This part carries the drives, battery and sensors inside a steel ring of 120 mm bore. We need 10 a year. Datum: ring centre, x left, y up.

- Ring: 2.7 mm radial holes at 26°, 154°, 244° and 326°.
- Two servos, 20 wide (x) by 40 (y), corners R2, centred at (-16.9, -12.8) and (31.5, 0.8). Their ear holes lie on 48 by 10 mm. Chains pull the first toward -x and the second toward +y, 345 N each at stall. The chains run 18 mm from the ring's middle plane and have no tensioner.
- Battery, 26.8 by 53 mm, centred at (7, -6). Its straps take M3 screws at x 6 and 11.5, y 27.5 and -39.5.
- Two pivot bushes, 5.5 mm outside with 0.75 mm flanges, on the -x and +y axes. Gear sectors turn from 33 mm outward there. Their worms, 16 mm across, run parallel to the ring's axis at (-37, -30.1) and (30.1, 37).
- Two encoder boards, seated at x = 47.4 and y = -47.4, each on two M2 screws 20 mm apart.
- Power and bus leads need tying down.

Everything hangs on one plane, so this is a flat plate with edge holes: 8 mm 6061-T6, milled, then drilled, reamed and tapped in a jig. The thickness leaves 1.25 mm beside each 5.5 mm bush seat.

One stepped window takes servo, battery and servo side by side, with no thin webs between them. It leaves 0.05 mm a side at the servos. The walls on the pull side hold each chain's centre distance and take the 345 N, so the ear screws only have to stop the servos tipping. The chains run 14 mm off the plate's faces: 345 N x 14 mm = 4.8 N m, or about 170 N on each of the first servo's two screws away from the pull. Inside corners are R2.1, which suits a small cutter. That is fuller than the cases' R2, so only the play clears them, by 0.03 mm with the case centred. Under the chain's pull a case meets the corner fillets about 0.01 mm before the flat wall. The window's corners must therefore come down to R1.6, for a 3 mm cutter, so that the walls take the pull.

Four 6 mm arms reach to radius 59.96, a close sliding fit in the ring, and are tapped M2.5 in their ends. The bush edges stand at 32.15 mm: flange and 0.1 mm of play fill the rest up to the sector. A slanting hole through one corner and two holes nearby, all 3 mm, take the cable ties.

CAD program (CadQuery, mm):

```python
"""Inner frame."""

import math
import cadquery as cq

TAP_DRILL = {2: 1.6, 2.5: 2.05, 3: 2.5}
LEAD_IN = 0.3
RING_R = 65
BUSH_PLAY = 0.1
BUSH_OD = 5.5
BUSH_T = 0.75
TIE_HOLE_D = 3
MODULE = 1
HELIX = 30
STARTS = 7
TEETH = 40
WORM_R = STARTS * MODULE / math.sin(math.radians(HELIX)) / 2
SECTOR_R = TEETH * MODULE / math.cos(math.radians(HELIX)) / 2
CENTRES = WORM_R + SECTOR_R
SECTOR_AT = 37
SECTOR_W = 8
CHAIN_PITCH = 25.4 * 3 / 16
SPROCKET_TEETH = 9
CHAIN_LINKS = {"pitch": 18, "yaw": 20}
CHAIN_CENTRES = {axis: (links - SPROCKET_TEETH) / 2 * CHAIN_PITCH for axis, links in CHAIN_LINKS.items()}
CHAIN_ANGLE = {"pitch": 70, "yaw": 93}  # from the line of the worm's centres
SERVO_L = 40
SERVO_W = 20
SERVO_AXIS = 10
SERVO_HOLES = (48, 10)
FRAME_T, FRAME_FILLET, WINDOW_PLAY = 8, 2.1, 0.05  # the window's walls fix each chain's centres and take its pull
ENCODER_SEAT, ENCODER_SCREW_AT, ENCODER_TAPPED = 47.4, 10, (4.4, 5.2)
BUSH_AT, BUSH_DEPTHS = SECTOR_AT - SECTOR_W / 2 - BUSH_PLAY - BUSH_T, (6, 12)  # the -x edge, here called left, and the top edge carry the bushes
FRAME_LEFT, FRAME_TOP, CORNER_TIE = -BUSH_AT, BUSH_AT, 6  # a cable tie passes through this corner
LEAD_TIE_AT, LEAD_TIE_SPAN = (-16, 26.5), 6.4  # and one through two holes beside it
FRAME_EDGE = [(FRAME_LEFT, -20), (-28.5, -25), (-28.5, -39), (-22, -46), (-19, -41.5), (-13, -41.5), (-13, -ENCODER_SEAT), (22, -ENCODER_SEAT), (41, -30), (ENCODER_SEAT, -30),
              (ENCODER_SEAT, 22), (53, 28.3), (21, 28.3), (17.5, FRAME_TOP), (FRAME_LEFT, FRAME_TOP)]
FRAME_ARMS, ARM_W, ARM_R, ARM_TAPPED, ARM_DRILLED = (26, 154, 244, 326), 6, 59.96, 6.2, 7.6
BATTERY_AT = (7, -6)
STRAP_SCREWS = [(4.5, 33.5), (-1, -33.5)]
TIE_T = 1


def polar(r, angle):
    return r * math.cos(math.radians(angle)), r * math.sin(math.radians(angle))


def radial(angle, r, along=0, z=0):
    """A plane that faces outward from the body's axis, with its x round the ring and its y along +z."""
    out, around = cq.Vector(*polar(1, angle)), cq.Vector(*polar(1, angle + 90))
    return cq.Plane(out * r + around * along + cq.Vector(0, 0, z), around, out)


def inside_corners(body):
    solid = body.solids().val()

    def is_inside_corner(edge):
        return sum(solid.isInside(edge.Center() + cq.Vector(*polar(0.2, 15 * k + 4))) for k in range(24)) > 13

    return body.edges("|Z").filter(is_inside_corner)


def blind_hole(d, tapped, drilled):
    """A tapped blind hole down from z = 0: thread, tap drill and the drill's point."""
    core = TAP_DRILL[d] / 2
    points = [(0, 0), (d / 2, 0), (d / 2, -tapped), (core, -tapped), (core, -drilled), (0, -drilled - 0.6 * core)]
    return cq.Workplane("XZ").polyline(points).close().revolve(360, (0, 0, 0), (0, 1, 0)).val()


DRIVE = {"pitch": cq.Location(), "yaw": cq.Location(cq.Plane((0, 0, 0), (0, -1, 0), (0, 0, -1)))}
WORM = cq.Location(cq.Plane((-SECTOR_AT, -CENTRES, 0), (0, 1, 0), (0, 0, -1)))  # z toward the sprocket, x toward the sector
SERVO_TURN = {"pitch": 180, "yaw": -90}
SERVO = {axis: WORM * cq.Location((*polar(CHAIN_CENTRES[axis], CHAIN_ANGLE[axis]), FRAME_T / 2), (0, 0, 1), SERVO_TURN[axis]) for axis in DRIVE}
SERVO_MID = SERVO_AXIS - SERVO_L / 2
SERVO_SCREWS = [(SERVO_MID + i * SERVO_HOLES[0] / 2, j * SERVO_HOLES[1] / 2) for i in (1, -1) for j in (1, -1)]


def spot(place, x=0, y=0):
    return (place * cq.Location((x, y, 0))).toTuple()[0][:2]


FRAME_HOLES = [spot(DRIVE[a] * SERVO[a], *p) for a in DRIVE for p in SERVO_SCREWS] + [(BATTERY_AT[0] + x, BATTERY_AT[1] + side * y) for side in (1, -1) for x, y in STRAP_SCREWS]
ENCODER_SCREWS = [radial(a, ENCODER_SEAT, t) for a in (0, 270) for t in (ENCODER_SCREW_AT, -ENCODER_SCREW_AT)]
TIE_HOLE = cq.Plane((FRAME_LEFT + CORNER_TIE + TIE_T / math.sqrt(2), FRAME_TOP, 0), normal=(1, 1, 0))
LEAD_TIE_HOLES = [(LEAD_TIE_AT[0] + side * LEAD_TIE_SPAN / 2, LEAD_TIE_AT[1]) for side in (1, -1)]
BUSH_SEATS = [radial(a, BUSH_AT) for a in (180, 90)]


def frame_window():
    """One stepped opening for servo, battery and servo side by side."""
    (px, py), (yx, yy) = (spot(DRIVE[a] * SERVO[a], SERVO_MID) for a in DRIVE)
    w, h = SERVO_W / 2 + WINDOW_PLAY, SERVO_L / 2 + WINDOW_PLAY
    return [(px - w, py - h), (yx - w, py - h), (yx - w, yy - h), (yx + w, yy - h), (yx + w, yy + h), (px + w, yy + h), (px + w, py + h), (px - w, py + h)]


def underside():
    return cq.Workplane("XY", origin=(0, 0, -FRAME_T / 2))


def frame_plate():
    plate = underside().polyline(FRAME_EDGE).close().extrude(FRAME_T)
    arm = cq.Workplane("XY").box(RING_R, ARM_W, FRAME_T, centered=(False, True, True))
    for angle in FRAME_ARMS:
        plate = plate.union(arm.rotate((0, 0, 0), (0, 0, 1), angle))
    plate = plate.intersect(underside().circle(ARM_R).extrude(FRAME_T))
    plate = plate.cut(underside().polyline(frame_window()).close().extrude(FRAME_T))
    return inside_corners(plate).fillet(FRAME_FILLET)


tapped = blind_hole(2.5, ARM_TAPPED, ARM_DRILLED)
short = blind_hole(2, *ENCODER_TAPPED)

frame = (
    frame_plate()
    .cut(underside().pushPoints(FRAME_HOLES).circle(3 / 2).extrude(FRAME_T))
    .cut(underside().pushPoints(LEAD_TIE_HOLES).circle(TIE_HOLE_D / 2).extrude(FRAME_T))
    .cut(cq.Workplane(TIE_HOLE).workplane(offset=-2 * CORNER_TIE).circle(TIE_HOLE_D / 2).extrude(4 * CORNER_TIE))
)
for angle in FRAME_ARMS:
    frame = frame.cut(tapped.moved(cq.Location(radial(angle, ARM_R))))
for screw in ENCODER_SCREWS[:2]:
    frame = frame.copyWorkplane(cq.Workplane(screw)).hole(2, 7)
for screw in ENCODER_SCREWS[2:]:
    frame = frame.cut(short.moved(cq.Location(screw)))
for seat, depth in zip(BUSH_SEATS, BUSH_DEPTHS):
    frame = frame.copyWorkplane(cq.Workplane(seat)).cskHole(BUSH_OD, BUSH_OD + 2 * LEAD_IN, 90, depth)

result = frame
```
